Two small spur pinions hang on the downward output shafts of gear reducers. Each needs a retainer at the shaft's end.

- The shaft is 20 mm in diameter and ends 1 mm inside the pinion's lower face. It has a central M6 thread.
- The pinion's bore is 20 mm with a 0.5 mm chamfer. Its upper face lies against a shoulder on the shaft.
- The smaller pinion has a root circle of 39 mm. Its mating wheel must stay clear.
- Spur teeth give no axial thrust. The retainer carries the pinion's weight and shaking, under 100 N.
- The M6 screw is secured with thread lock.
- One retainer must suit both pinions.
- Yearly need: 120.

The retainer must overlap the pinion's face and stay inside the tooth roots. The chamfered bore opens to 21 mm and the smaller root circle is 39 mm. An outside diameter of 28 mm gives a 3.5 mm wide seat all round and keeps 5.5 mm inside the roots, so it cannot touch the mating wheel.

It is a flat disc of S235, 3 mm thick, with a 6.6 mm hole for the M6 screw. The laser cuts it complete, and the zinc finish keeps rust off.

Because the shaft ends 1 mm short of the pinion's face, the disc bears on the pinion and not on the shaft, and so holds the pinion up. At 100 N the pressure on the seat, about 255 mm² beside the keyway, is below 0.4 MPa.

The screw's own pull is far greater, as it clamps the pinion against the shaft's shoulder and bends the disc over the bore. At the 10 N m usual for an M6 it is about 10,000 / (0.2 × 6) = 8,300 N. From the middle of the screw head's ring to the edge of the bore the lever is 6.35 mm, so the moment across the disc is 8,300 × 6.35 / π = 16,800 N mm. On a section of (28 − 6.6) × 3² / 6 = 32 mm³ that gives about 520 MPa, over twice the 235 MPa yield, and the disc would dish. The screw must therefore be tightened to 3 N m only. It then pulls with 2,500 N, which puts about 160 MPa in the disc and 10 MPa on the seat, and is still 25 times the load.

The model, in build123d:

```python
"""Pinion washer."""

from functools import cache
from build123d import *

CLEAR = {5: 5.5, 6: 6.6, 8: 9, 10: 11, 12: 13.5, 16: 17.5, 20: 22}


def outline(points, radius=0, plane=Plane.XY):
    with BuildSketch(plane, mode=Mode.PRIVATE) as s:
        with BuildLine():
            Polyline(*points, close=True)
        make_face()
        if radius:
            fillet(s.vertices(), radius)
    return s.sketch


def turned(steps, bore=0, edge=0.5):
    """A round piece on z from steps of (diameter, from, to), with lead-in chamfers."""
    points = []
    for k, (d, z0, z1) in enumerate(steps):
        low, high = k == 0 or steps[k - 1][0] < d, k == len(steps) - 1 or steps[k + 1][0] < d
        points += [(d / 2 - edge, z0), (d / 2, z0 + edge)] if low and edge else [(d / 2, z0)]
        points += [(d / 2, z1 - edge), (d / 2 - edge, z1)] if high and edge else [(d / 2, z1)]
    z0, z1, r = steps[0][1], steps[-1][2], bore / 2
    points += [(r + edge, z1), (r, z1 - edge), (r, z0 + edge), (r + edge, z0)] if bore and edge else [(r, z1), (r, z0)]
    revolve(outline(points, plane=Plane.XZ), Axis.Z)


PINION_WASHER_T = 3


@cache
def make_pinion_washer():
    with BuildPart() as p:
        turned([(28, 0, PINION_WASHER_T)], CLEAR[6], 0)
    return p.part


result = make_pinion_washer()
```
